The handle of a lifting aid hangs from a wire rope. This piece joins the rope's end to the swivel below it. Heights are from its top face.

- Rope end: a steel socket, 14 mm in diameter, with an 8.2 mm cross hole. It enters from above, and the hole sits 15 mm down.
- It must come off with one hand tool when the rope is changed.
- Swivel housing: 62 mm outside, 42 mm bore, top face 28 mm down, with four M5 threads on a 52 mm circle.
- An electrical slip ring hangs under this piece, inside the housing, on two M3 screws 28 mm apart. Dirt from the rope must not reach it.
- Pull: 0.85 kN in normal lifting, 1.8 kN if the hook snags.
- Operators handle it all day.
- 150 a year.

A single M8 screw across the piece holds the socket, so one hexagon key frees the rope. At 1.8 kN it sees about 25 MPa in double shear. Its head sits in a 14 mm counterbore, and the far side is tapped directly in the body, with about 16 mm of thread, so there is no nut to lose. If this screw works loose, the load falls, so it takes medium threadlocker, fresh at each rope change; the key still frees it.

The socket's bore is 14.5 mm and stops 26 mm down. The 5 mm floor below it keeps rope dirt out of the slip ring's space. A 3 mm spigot, 41.9 mm across, centres the piece in the housing's bore. Four holes for M5 screws lie at 45 degrees to the cross screw, well clear of its counterbore. At 1.8 kN each screw carries 450 N.

The body is 62 mm across, flush with the housing, under a 72 mm flange. It is nearly all round work, so it is turned from 6061-T6 bar, with the cross hole and threads added on the mill. Anodising gives a hard skin that stands up to hands.

The model, in FreeCAD:

```python
"""Rope cap."""

import math
import FreeCAD as App
import Part
from FreeCAD import Vector

SWIVEL_D = 62
ROPE_CAP_H = 28
CAP_SCREW_R = 26
CROSS_Z = -15
CAP_FLANGE_D, CAP_FLANGE_T = 72, 5
SWIVEL_BEARING = (20, 42, 12, 27)
SLIP_SCREW_R = 14
PITCH = {3: 0.5, 4: 0.7, 5: 0.8, 6: 1, 8: 1.25, 10: 1.5, 12: 1.75, 16: 2, 24: 3}
X, Z = Vector(1, 0, 0), Vector(0, 0, 1)


def sin(degrees):
    return math.sin(math.radians(degrees))


def cos(degrees):
    return math.cos(math.radians(degrees))


def polar(r, degrees):
    return r * cos(degrees), r * sin(degrees)


def circle_of(d, count, start=0):
    return [polar(d / 2, start + 360 * k / count) for k in range(count)]


def half_section(*points):
    """The (radius, z) outline of a turned piece. A third figure chamfers that corner."""
    corners = [Vector(p[0], 0, p[1]) for p in points]
    outline = []
    for i, p in enumerate(points):
        corner = corners[i]
        if len(p) == 3:
            for neighbour in (corners[i - 1], corners[(i + 1) % len(corners)]):
                outline.append(corner + (neighbour - corner).normalize() * p[2])
        else:
            outline.append(corner)
    return Part.Face(Part.makePolygon(outline + outline[:1]))


def tapped(d, depth):
    """The room of a blind tapped hole under z = 0, with its drilled run-out."""
    thread = Part.makeCylinder(d / 2, depth, Vector(0, 0, 0), -Z)
    drill = Part.makeCylinder((d - PITCH[d]) / 2, depth + 2 * PITCH[d], Vector(0, 0, 0), -Z)
    return thread.fuse(drill).removeSplitter()


CAP_SCREWS = circle_of(2 * CAP_SCREW_R, 4, 45)

r, spigot = SWIVEL_D / 2, SWIVEL_BEARING[1] / 2 - 0.05
p = half_section((7.25, 0, 1), (CAP_FLANGE_D / 2, 0, 0.5), (CAP_FLANGE_D / 2, -CAP_FLANGE_T, 0.5), (r, -CAP_FLANGE_T), (r, -ROPE_CAP_H), (spigot, -ROPE_CAP_H),
                 (spigot, -ROPE_CAP_H - 3, 0.5), (0, -ROPE_CAP_H - 3), (0, -26), (7.25, -26)).revolve(Vector(0, 0, 0), Z, 360)

for x, y in CAP_SCREWS:
    p = p.cut(Part.makeCylinder(2.75, ROPE_CAP_H + 2, Vector(x, y, -ROPE_CAP_H - 1)))

p = p.cut(Part.makeCylinder(4, CAP_FLANGE_D, Vector(-CAP_FLANGE_D / 2, 0, CROSS_Z), X))
p = p.cut(Part.makeCylinder(4.25, CAP_FLANGE_D / 2, Vector(0, 0, CROSS_Z), X))
p = p.cut(Part.makeCylinder(7, r, Vector(22, 0, CROSS_Z), X))

for side in (-1, 1):
    room = tapped(3, 8).rotated(Vector(0, 0, 0), X, 180)
    p = p.cut(room.translated(Vector(0, side * SLIP_SCREW_R, -ROPE_CAP_H - 3)))

result = p
Part.show(result)
```
